- The straight link between shoulder and elbow of a robot arm that carries 10 kg at 1.35 m.
- At each end a turned aluminium fitting enters it with a spigot, 101.1 mm across and 28 mm long, and butts on its end face. The two butting shoulders are 402.7 mm apart.
- The fittings have coupling teeth, one wide one on each, that must stay in line with each other for the arm's life.
- Bending: 269 N m at rest with full load, up to 840 N m when a brake slips, with the gear's own friction on top.
- Sag counts, since it moves the welding torch.
- Thin wires pass inside; a lined collar grips the outside.
- Bare workshop air with spatter. 200 a year.

A link that must be light and stiff wants a large diameter and a thin wall. Drawn 6061-T6 tube of 107.95 x 3.18 mm needs no tooling: it is sawn and faced to 402.7 mm.

Its section modulus is 26,600 mm³, so 840 N m gives 32 MPa. Strength is ample, and the diameter serves stiffness.

The bore of 101.6 mm leaves 0.25 mm all round the spigots. That gap takes up the scatter of a drawn bore and holds the adhesive. The faced ends, not the bore, set length and squareness. In torsion 840 N m would shear 8,900 mm² of bond at 1.9 MPa.

Adhesive alone gives no position while it cures. Each end therefore has two 4 mm cross holes, 14 mm from the face and 120 degrees apart. They are reamed through tube and fitting together, with the teeth in line. Pins then clock the ends and back up the bond.

The part in CadQuery (millimetres):

```python
"""Upper arm tube."""

import cadquery as cq

UPPER_ARM = 612.7
LARGE_PORT = 88  # origin to the side port's coupling
MEDIUM_PORT = 70
UPPER_TUBE = (107.95, 3.18)
TUBE_END = 26  # coupling plane to the tube's end
TUBE_LAP = 28  # bonded spigot
TUBE_PINS = (120, 240)  # from the coupling's wide tooth; they clock each end in its tube and back up the bond
TUBE_PIN = (4, 8)
UPPER_TUBE_LENGTH = UPPER_ARM - LARGE_PORT - MEDIUM_PORT - 2 * TUBE_END

tube = UPPER_TUBE
length = UPPER_TUBE_LENGTH

part = (
    cq.Workplane("XY")
    .circle(tube[0] / 2)
    .circle(tube[0] / 2 - tube[1])
    .extrude(length)
)

pins = (
    cq.Workplane("YZ")
    .workplane(offset=tube[0] / 2 - TUBE_PIN[1])
    .pushPoints([(0, TUBE_LAP / 2), (0, length - TUBE_LAP / 2)])
    .circle(TUBE_PIN[0] / 2)
    .extrude(TUBE_PIN[1] + 1)
)
for angle in TUBE_PINS:
    part = part.cut(pins.rotate((0, 0, 0), (0, 0, 1), angle))

result = part
```
